- Closes the rear of a servo motor's frame, carries the shaft's sliding bearing and locates the encoder.
- Datum: joint with the frame, positive toward the shaft end.
- Frame: bore 118 H6, 130 mm square with corners notched to 41.5 mm from the axis; a 3 mm pin, 2 mm proud, at 66 mm radius and 246°. Four M5 tie bolts pass on a 134 mm circle, the first at 60°.
- Bearing 20 x 47 x 14 from 0.5 to 14.5 mm. It slides with heat, bears 670 N across and must not creep round. Behind it: a 90 N wave washer, 2.2 mm high, on a 0.3 mm shim.
- Winding: live parts reach down to 8.5 mm, between 69 and 110 mm diameter, and to 6 mm at the three lead terminals at the top.
- Encoder, seated at -4.5 mm: recess 24 H7 x 4.5, four M4 screws at (±27.5, ±35), pin at (0, -39). Its O-ring, 69 mm in mean diameter, seals on the bracket's back face. A 16 mm coupling turns in the centre.
- Sealed to IP65. 20,000 a year.

At 20,000 a year a pressure die-casting in A380 pays, with 0.5 mm left on the faces that are turned.

The bearing sits wholly ahead of the joint, in a 55 mm boss that reaches into the motor, so the plate is only 4.5 mm thick where it shows. The seat is 47 H6, so that the ring slides. A groove in it takes an O-ring, which stops the ring from creeping. The washer and shim rest on a face at -2 mm.

The floor lies at -0.5 mm, at least 6.5 mm below the live parts. Six low ribs stiffen it. They end at 2.5 mm, and the screw bosses and the register at 5 mm, so the least gap from live parts to earthed metal is 3.5 mm: 6 - 2.5 at the terminals and 8.5 - 5 elsewhere. The winding's own creepage to earth is 3 mm. The M4 holes lie outside the seals, so they are blind: 6.2 mm deep, in bosses that end at 5 mm.

An O-ring groove in the 118 mm register seals the frame. At the back, a 24 mm pilot 4 mm long centres the encoder, and its 19 mm bore leaves 1.5 mm round the coupling.

CAD program (CadQuery, mm):

```python
"""Rear bracket."""

import math
import cadquery as cq

SIDE = 130
CORNER_D = 165
FRAME_FRONT = -15.5
FRAME_L = 110.5
FRAME_REAR = FRAME_FRONT - FRAME_L
REAR_T = 4.5
STOCK = 0.5
LEAD_IN = 0.5
REGISTER_PLAY = 0.01
PILOT_PLAY = 0.02
NOTCH_AT, NOTCH_R = 41.5, 11
EDGE_R = 1.5
TIE_PCD = 134
TIE_ANGLE = 60
REAR_REGISTER_D = 118
REGISTER_L = 5
PIN_D, PIN_L, PIN_PROUD = 3, 6, 2
PIN_WAY_D, PIN_WAY_DEEP = 3.3, 2.4
FRAME_PIN_R, FRAME_PIN_ANGLE, BASE_PIN_R = 66, 246, 39
GLAND_W = 2
GLAND_DEEP = 1.15
GLAND_LAND = 1.2  # from a register's shoulder to its groove
CLEAR = {3: 3.4, 4: 4.5, 5: 5.5}
REAR_BEARING, REAR_BEARING_AT = (20, 47, 14), -111.5  # 6204
REAR_BEARING_END = REAR_BEARING_AT - REAR_BEARING[2]
WAVE_HIGH = 2.2
SHIM = (37, 46.8, 0.3)  # DIN 988, 37 x 47: keeps the wave washer off the aluminium
RIB_T = 3
REAR_RIM_D, REAR_FLOOR = 111, -0.5
REAR_BOSS_D, REAR_BOSS_END = 55, REAR_BEARING_AT - FRAME_REAR + 0.5
WAVE_SEAT = REAR_BEARING_END - WAVE_HIGH - SHIM[2] - FRAME_REAR
CREEP_GLAND_AT, CREEP_GLAND_DEEP = 4, 1.3  # an O-ring keeps the sliding outer ring from creeping round
PILOT_D, PILOT_END, REAR_THROAT_D = 24, -8.5, 19
COVER_BOSS_END, COVER_TAP_DEEP = 5, 6.2  # blind, as they lie outside the O-rings
COVER_SCREW_X = 27.5
COVER_SCREW_Y = 35


def polar(radius, degrees):
    return radius * math.cos(math.radians(degrees)), radius * math.sin(math.radians(degrees))


def circle_of(diameter, count, start):
    return [polar(diameter / 2, start + 360 * k / count) for k in range(count)]


def corners_of(x, y):
    return [(x, y), (-x, y), (-x, -y), (x, -y)]


TIE_BOLTS = circle_of(TIE_PCD, 4, TIE_ANGLE)
FRAME_PIN, BASE_PIN = polar(FRAME_PIN_R, FRAME_PIN_ANGLE), (0, -BASE_PIN_R)
COVER_SCREWS = corners_of(COVER_SCREW_X, COVER_SCREW_Y)


def outline(corners):
    """A closed outline through corners; a third number rounds that corner."""
    points = [c[:2] for c in corners]
    sketch = cq.Sketch().polygon(points + points[:1])
    for c in corners:
        if len(c) == 3:
            sketch = sketch.reset().vertices(cq.selectors.NearestToPointSelector((c[0], c[1], 0))).fillet(c[2])
    return sketch.reset()


def turned(*corners):
    """An outline of (radius, z), revolved about z."""
    return cq.Workplane("XZ").placeSketch(outline(corners)).revolve(360, (0, 0, 0), (0, 1, 0))


def discs(places, diameter, z):
    return cq.Workplane("XY", origin=(0, 0, z)).pushPoints(places).circle(diameter / 2)


def spokes(inner, outer, width, start, count, z):
    return (
        cq.Workplane("XY", origin=(0, 0, z))
        .polarArray((inner + outer) / 2, start, 360, count)
        .rect(outer - inner, width)
    )


def four_times(quarter):
    return [(x * c - y * s, x * s + y * c, r) for c, s in ((1, 0), (0, 1), (-1, 0), (0, -1)) for x, y, r in quarter]


def body_corners():
    """The notched square of the frame and the rear bracket."""
    return four_times([(SIDE / 2, NOTCH_AT, EDGE_R), (NOTCH_AT, NOTCH_AT, NOTCH_R), (NOTCH_AT, SIDE / 2, EDGE_R)])


def register(diameter, shoulder, end, play=REGISTER_PLAY):
    """Corners of a turned register with an O-ring groove, from its shoulder to its chamfered end."""
    way, r = math.copysign(1, end - shoulder), (diameter - play) / 2
    near, far, root = shoulder + way * GLAND_LAND, shoulder + way * (GLAND_LAND + GLAND_W), diameter / 2 - GLAND_DEEP
    return [(r, shoulder), (r, near), (root, near), (root, far), (r, far), (r, end - way * LEAD_IN), (r - LEAD_IN, end)]


REAR_SHUT_OFF = (WAVE_SEAT + PILOT_END) / 2


def splined(edge):
    """The edge as a spline, if it lies on the outer sides or their rounded ends."""
    centre = edge.Center()
    outer = max(abs(centre.x), abs(centre.y)) > SIDE / 2 - EDGE_R
    return edge.transformGeometry(cq.Matrix()) if outer else edge


def rear_bracket_casting():
    seat, throat = REAR_BEARING[1] / 2 - STOCK, REAR_THROAT_D / 2 - STOCK
    back, rim_end, boss_end, pilot_end = -REAR_T - STOCK, REGISTER_L + STOCK, REAR_BOSS_END + STOCK, PILOT_END - STOCK
    rim, boss = REAR_RIM_D / 2, REAR_BOSS_D / 2
    edge = outline(body_corners()).faces().val().outerWire()
    drafted = edge.offset2D(-(STOCK - back) * math.tan(math.radians(2)), "intersection")[0]
    front = cq.Wire.assembleEdges([splined(e) for e in edge.Edges()])
    plate = cq.Solid.makeLoft([front.moved(cq.Location((0, 0, STOCK))), drafted.moved(cq.Location((0, 0, back)))])
    casting = (
        cq.Workplane(obj=plate)
        .clean()
        .edges()
        .filter(lambda e: e.Center().z < back + 0.01)
        .chamfer(STOCK + 0.5)
    )
    casting = casting.union(turned((0, back), (PILOT_D / 2 + STOCK + 0.25, back), (PILOT_D / 2 + STOCK, pilot_end), (0, pilot_end)))
    # register, bearing boss, ribs and screw bosses
    return (
        casting
        .union(turned((0, STOCK), (REAR_REGISTER_D / 2 + STOCK + 0.2, STOCK), (REAR_REGISTER_D / 2 + STOCK, rim_end), (rim - 5, rim_end), (rim - 5, boss_end), (0, boss_end)))
        .cut(turned((boss, boss_end), (boss + 0.7, REAR_FLOOR, 1.5), (rim - 0.45, REAR_FLOOR, 1.5), (rim, rim_end), (rim, boss_end)))
        .union(spokes(boss - 1, rim + 1, RIB_T + 0.4, 30, 6, REAR_FLOOR - 0.5).extrude(3.5, taper=5))
        .union(discs([BASE_PIN], 7, REAR_FLOOR - 0.5).extrude(4, taper=5))
        .union(discs(COVER_SCREWS, 9, REAR_FLOOR - 0.5).extrude(COVER_BOSS_END - REAR_FLOOR + 0.5, taper=5))
        .cut(turned((0, boss_end), (seat, boss_end), (seat - 0.7, WAVE_SEAT + STOCK), (throat, WAVE_SEAT + STOCK), (throat - 0.3, REAR_SHUT_OFF), (throat, pilot_end), (0, pilot_end)))
    )


seat, throat, pilot, far = REAR_BEARING[1] / 2, REAR_THROAT_D / 2, (PILOT_D - PILOT_PLAY) / 2, CORNER_D / 2
bracket = (
    rear_bracket_casting()
    # joint face, register and boss face
    .cut(turned((far, 0), *register(REAR_REGISTER_D, 0, REGISTER_L), (40, REGISTER_L), (40, REAR_BOSS_END), (0, REAR_BOSS_END), (0, 18), (far, 18)))
    # back face, with the pilot of the encoder base
    .cut(turned((far, -REAR_T), (pilot, -REAR_T), (pilot, PILOT_END + LEAD_IN), (pilot - LEAD_IN, PILOT_END), (0, PILOT_END), (0, -13), (far, -13)))
    # seats of the bearing and the wave washer, the O-ring's groove, and the way for the coupling
    .cut(turned((0, REAR_BOSS_END), (seat + LEAD_IN, REAR_BOSS_END), (seat, REAR_BOSS_END - LEAD_IN), (seat, WAVE_SEAT), (throat, WAVE_SEAT), (throat, PILOT_END), (0, PILOT_END)))
    .cut(discs([(0, 0)], REAR_BEARING[1] + 2 * CREEP_GLAND_DEEP, CREEP_GLAND_AT).extrude(GLAND_W / 2, both=True))
    .cut(discs(TIE_BOLTS, CLEAR[5], 0).extrude(20, both=True))
    .cut(discs(COVER_SCREWS, 4, -REAR_T).extrude(COVER_TAP_DEEP))
    .cut(discs([BASE_PIN], PIN_D, -REAR_T).extrude(PIN_L - PIN_PROUD))
    .cut(discs([FRAME_PIN], PIN_WAY_D, 0).extrude(-PIN_WAY_DEEP))
)

result = bracket
```
